Inside a kiosk robot, a shelf with a 2.1 kg laptop rests on a rail at each side; this is the one for the left. Its ends meet two corner posts whose side legs it lies against and whose end legs are 385 mm apart. From the front post's inner face, the posts' fixing points are at 11 and 374 mm, 11 mm below the shelf's underside; the shelf's are at 42, 192 and 342 mm, 12 mm in from the posts' side legs. When staff lean on the keyboard, the rail may see 60 N at mid-length. One a year, indoors.

The rail needs one leg to lie against the posts and one for the shelf to rest on, so I use 20 x 20 x 2 mm angle in aluminium 6063-T6, sawn to 384 mm. That leaves 0.5 mm at each end, and the rail drops between the posts without filing.

Between its end rivets, 363 mm apart, 60 N in the middle gives 60 x 363 / 4 = 5.4 N·m. The section has about 200 mm³, so the stress is 27 MPa, far below this alloy's yield.

The standing leg points down, which leaves the top clear for the shelf. Two holes go through that leg and three through the lying one, all 4.1 mm for 4 mm rivets and drilled in a jig. They are plain: the posts take the countersunk heads, and the shelf's rivets may stand up.

CAD program (build123d, mm):

```python
"""Left shelf rail, drawn upside down.

The solid's origin is on the heel at mid-length, 192.5 mm behind the front post's inner face. x runs to the rear,
y inward from the posts' side legs, and z down from the shelf's underside.
The constants above the functions are places in the robot: y starts 8 mm ahead of that inner face, and z at the floor.
"""

from build123d import *

RIGHT = Vector(1, 0, 0)
UP = Vector(0, 0, 1)
HIGH = (Align.CENTER, Align.CENTER, Align.MAX)
FRAME_X = 252
FRAME_FRONT = 6
FRAME_REAR = 395
FRAME_MID = (FRAME_FRONT + FRAME_REAR) / 2
WALL = 2
LEG = 20
RAIL_X, RAIL_FRONT, RAIL_REAR = FRAME_X - WALL, FRAME_FRONT + WALL, FRAME_REAR - WALL  # the rails lie inside the posts
MITRE_GAP = 0.5
SIDE_RAIL_L = RAIL_REAR - RAIL_FRONT - 2 * MITRE_GAP
GAUGE = 13  # rivet line, from the heel of an angle
SHELF_Z = 372
SHELF_T = 2
SHELF_TOP = SHELF_Z + SHELF_T
RIVET_HOLE = 4.1


def facing(point, out, across=None):
    """A place whose z axis points out of the work: the way a fastener comes from."""
    return Plane(origin=point, x_dir=across, z_dir=out).location


def member(heel, first_leg, second_leg):
    """The place of an angle, by the middle of its heel and the ways that its legs point."""
    return facing(heel, second_leg, first_leg.cross(second_leg))


def other_side(place):
    """The matching place on the left, for a piece that is symmetric or mirrored about its own YZ plane."""
    plane = Plane(place)
    flip = lambda v: Vector(-v.X, v.Y, v.Z)
    return facing(flip(plane.origin), flip(plane.z_dir), -flip(plane.x_dir))


def both(*places):
    return [*places, *map(other_side, places)]


SHELF_RAIL_AT = member((RAIL_X, FRAME_MID, SHELF_Z), -RIGHT, -UP)
FRONT_RIVET_Y, REAR_RIVET_Y = FRAME_FRONT + GAUGE, FRAME_REAR - GAUGE
SHELF_RAIL_RIVETS = both(*[facing((FRAME_X, y, SHELF_Z - 11), RIGHT) for y in (FRONT_RIVET_Y, REAR_RIVET_Y)])
SHELF_RIVETS = both(*[facing((RAIL_X - 12, y, SHELF_TOP), UP) for y in (50, 200, 350)])


def drill(at, places, d, depth=14, sink=0):
    """Holes under the given fasteners, in the piece that stands at `at`; sink: the diameter of a 90 degree countersink."""
    with Locations(*[at.inverse() * place for place in places]):
        Cylinder(d / 2, depth, align=HIGH, mode=Mode.SUBTRACT)
        if sink:
            Cone(d / 2, sink / 2, (sink - d) / 2, align=HIGH, mode=Mode.SUBTRACT)


def angle_section(w, h, wall=WALL):
    with BuildSketch(Plane.YZ) as section:
        Polygon((0, 0), (w, 0), (w, wall), (wall, wall), (wall, h), (0, h), align=None)
    return section.sketch


def make_right_shelf_rail():
    with BuildPart() as rail:
        extrude(angle_section(LEG, LEG), SIDE_RAIL_L / 2, both=True)
        drill(SHELF_RAIL_AT, SHELF_RAIL_RIVETS + SHELF_RIVETS, RIVET_HOLE, 2 * WALL)
    return rail.part


result = mirror(make_right_shelf_rail(), Plane.YZ)
```
